Housing for the load side of a waterproof 600 V fuse holder; it keeps the fuse when the holder is opened. Heights are from its back face.

- **Terminal, moulded in:** 5.8 mm barrel, 9.4 x 1.2 mm collar from 0.4, 7 mm post. The wire pulls with 400 N; a heat-shrink sleeve covers the joint.
- **Clip on the post:** from 7.5 to 17.4, four fingers 4.4 mm wide, 90° apart, spreading to 13.1 mm across near their tips.
- **Fuse:** 10.2 to 10.5 mm across, standing at 8.9; it must be guided into the clip.
- **Other half, closed:** flat rim at 28.4; socket 16.2 mm at the rim, 16.1 at its floor at 34.5. A guard tube, 13.1 mm across, reaches in to 27.
- **O-ring:** 15.6 x 1.78 mm, squeezed 15 to 30% against the rim.
- **Nut:** a lip with a 17.7 mm hole comes over from the back and pulls with up to 900 N at 24.5.

200,000 a year, outdoors.

A spigot 16 mm across and 7.5 mm long stops on the socket's floor. That fixes the flange's face at 27 mm, 1.4 mm from the rim, and squeezes the ring by 21%; further tightening adds nothing. The spigot also stretches the ring slightly, which holds it on.

The flange is 19.4 x 2.5 mm. The lip bears on about 36 mm² of it, so 900 N gives 25 MPa. Behind it the body is 17.4 mm at most, so the nut slips over.

Inside, the pocket is 12.9 mm at the floor and drafts out to 13.2 at the finger tips, which leaves them only about 0.05 mm a side when spread by the largest cap. Four ribs, 1.4 mm wide, stand between the fingers and guide the fuse on a 10.5 mm bore that widens with draft. Their ramped ends stop at 25.5, short of the guard.

PBT-GF30 is injection moulded round the terminal. The tool parts at the flange's edge, so no seam crosses the O-ring's seat.

CAD program (FreeCAD, mm):

```python
"""Load body."""

import math

import FreeCAD as App
import Part
from FreeCAD import Vector

DRAFT = 0.6  # tapers the straight tubes and flats
SLOPE = math.tan(math.radians(DRAFT))
BODY_D, BACK_R = 17.2, 0.3
FLOOR, BOSS_L = 2.5, 1.8  # moulded round the terminal
CORD = 1.78
LOAD_TUBE_L = 24.5
BAND_D, BAND_L = 17.4, 2.7
FLANGE_D, FLANGE_T = 19.4, 2.5
SPIGOT_D, SPIGOT_L, SPIGOT_R = 16, 7.5, 0.3
FLAT_X = 7.7
POCKET_D, POCKET_R = 12.9, 0.8
RIB_W, RIB_H, RIB_L, RIB_BORE, RIB_RAMP = 1.4, 1.8, 23, 10.5, 0.4  # ribs that centre the fuse
SEAL_Z = LOAD_TUBE_L + FLANGE_T
LOAD_L = SEAL_Z + SPIGOT_L
BARREL_D, BARREL_OUT, EDGE = 5.8, 25, 0.2
COLLAR_D, COLLAR_T, COLLAR_COVER = 9.4, 1.2, 0.9  # knurled on its rim and buried in the body's floor
POST_D = 7  # rises from the collar to the clip
FLOOR_Z = BARREL_OUT + FLOOR
COLLAR_TOP = FLOOR_Z - COLLAR_COVER
COLLAR_Z = COLLAR_TOP - COLLAR_T
SLEEVE_D = 6.5
LOAD_FLARE_D = 15.6
FLARE_RIM, FLARE_L, RIM_R, THROAT_R = 0.6, 2.4, 0.8, 1.5
SLEEVE_T = (SLEEVE_D - BARREL_D) / 2
FINGERS = 4

ORIGIN, AXIS_X, AXIS_Z = Vector(0, 0, 0), Vector(1, 0, 0), Vector(0, 0, 1)


def drafted(d, z, length, slope=SLOPE):
    """A round of diameter d at height z that narrows along its length, up or down."""
    return Part.makeCone(d / 2, d / 2 - slope * abs(length), abs(length), Vector(0, 0, z), Vector(0, 0, length))


def rims(shape, z):
    """The round edges at height z, smallest first."""
    level = [e for e in shape.Edges
             if isinstance(e.Curve, Part.Circle)
             and abs(e.Curve.Axis.z) > 0.999
             and abs(e.Curve.Center.z - z) < 0.01]
    return sorted(level, key=lambda e: e.Curve.Radius)


def section(points):
    """A face in the XZ plane through (x, z) points."""
    corners = [Vector(x, 0, z) for x, z in points]
    return Part.Face(Part.makePolygon(corners + corners[:1]))


def flare(d, length, inset=0):
    """The outside of a sleeve, or with an inset the boss and barrel that it shrinks onto."""
    lean = math.atan2(FLARE_L - FLARE_RIM, (d - SLEEVE_D) / 2)
    rise = inset * math.tan(math.pi / 4 - lean / 2)
    rim_r, rim_z = d / 2 - inset, rise - FLARE_RIM
    throat_r, throat_z = SLEEVE_D / 2 - inset, rise - FLARE_L
    profile = section([(0, 1), (0, -BARREL_OUT), (throat_r, -BARREL_OUT),
                       (throat_r, throat_z), (rim_r, rim_z), (rim_r, 1)])
    part = profile.revolve(ORIGIN, AXIS_Z, 360)
    part = part.makeFillet(RIM_R - inset, rims(part, rim_z))
    part = part.makeFillet(THROAT_R + inset, rims(part, throat_z))
    return part.common(Part.makeCylinder(d, length, Vector(0, 0, -length)))


def headed(post_z):
    """A terminal without its bores."""
    # Half section: barrel, collar and post
    outline = [(0, 0), (BARREL_D / 2 - EDGE, 0), (BARREL_D / 2, EDGE), (BARREL_D / 2, COLLAR_Z),
               (COLLAR_D / 2, COLLAR_Z), (COLLAR_D / 2, COLLAR_TOP), (POST_D / 2, COLLAR_TOP), (POST_D / 2, post_z),
               (0, post_z)]
    part = section(outline).revolve(ORIGIN, AXIS_Z, 360)
    return part.makeFillet(EDGE, rims(part, COLLAR_Z) + rims(part, COLLAR_TOP))


def tube(length, flare_d):
    """The back of a body, with the boss, moulded round its terminal."""
    part = drafted(BODY_D, length, -length)
    part = part.makeFillet(BACK_R, rims(part, 0))
    part = part.fuse(flare(flare_d, BOSS_L, SLEEVE_T)).removeSplitter()
    return part.cut(headed(FLOOR_Z).translated(Vector(0, 0, -BARREL_OUT)))


body = tube(LOAD_TUBE_L - BAND_L, LOAD_FLARE_D).multiFuse([
    drafted(BAND_D, LOAD_TUBE_L, -BAND_L),
    drafted(FLANGE_D, SEAL_Z, -FLANGE_T),
    drafted(SPIGOT_D, SEAL_Z, SPIGOT_L),
]).removeSplitter()
body = body.makeFillet(SPIGOT_R, rims(body, LOAD_L))
body = body.makeFillet(EDGE, rims(body, LOAD_TUBE_L)[-1:])

flat_z = SEAL_Z + CORD
flat = section([(FLAT_X, flat_z), (FLAT_X + SPIGOT_D, flat_z), (FLAT_X + SPIGOT_D, flat_z + SPIGOT_L),
                (FLAT_X - SLOPE * SPIGOT_L, flat_z + SPIGOT_L)])
flat.translate(Vector(0, -SPIGOT_D / 2, 0))
body = body.cut(flat.extrude(Vector(0, SPIGOT_D, 0)))

body = body.cut(drafted(POCKET_D, FLOOR, LOAD_L, -SLOPE))
body = body.makeFillet(POCKET_R, rims(body, FLOOR)[-1:])
body = body.makeChamfer(EDGE, rims(body, LOAD_L)[:1])

# A rib stands in each gap between the clip's fingers and ends short of the guard
taper = SLOPE * RIB_L
rib_in, rib_out = RIB_BORE / 2, RIB_BORE / 2 + RIB_H
rib = Part.makeWedge(rib_in, 0, -RIB_W / 2, -RIB_W / 2 + taper, rib_in + taper,
                     rib_out, RIB_L, RIB_W / 2, RIB_W / 2 - taper, rib_out - taper)
rib.rotate(ORIGIN, AXIS_X, 90)  # stands the wedge up along z
rib.translate(Vector(0, 0, FLOOR))
ribs = [rib.rotated(ORIGIN, AXIS_Z, i * 360 / FINGERS) for i in range(FINGERS)]
body = body.multiFuse(ribs).removeSplitter()
body = body.cut(drafted(POCKET_D, FLOOR + RIB_L, -SPIGOT_L, RIB_RAMP))

result = body
Part.show(result)
```
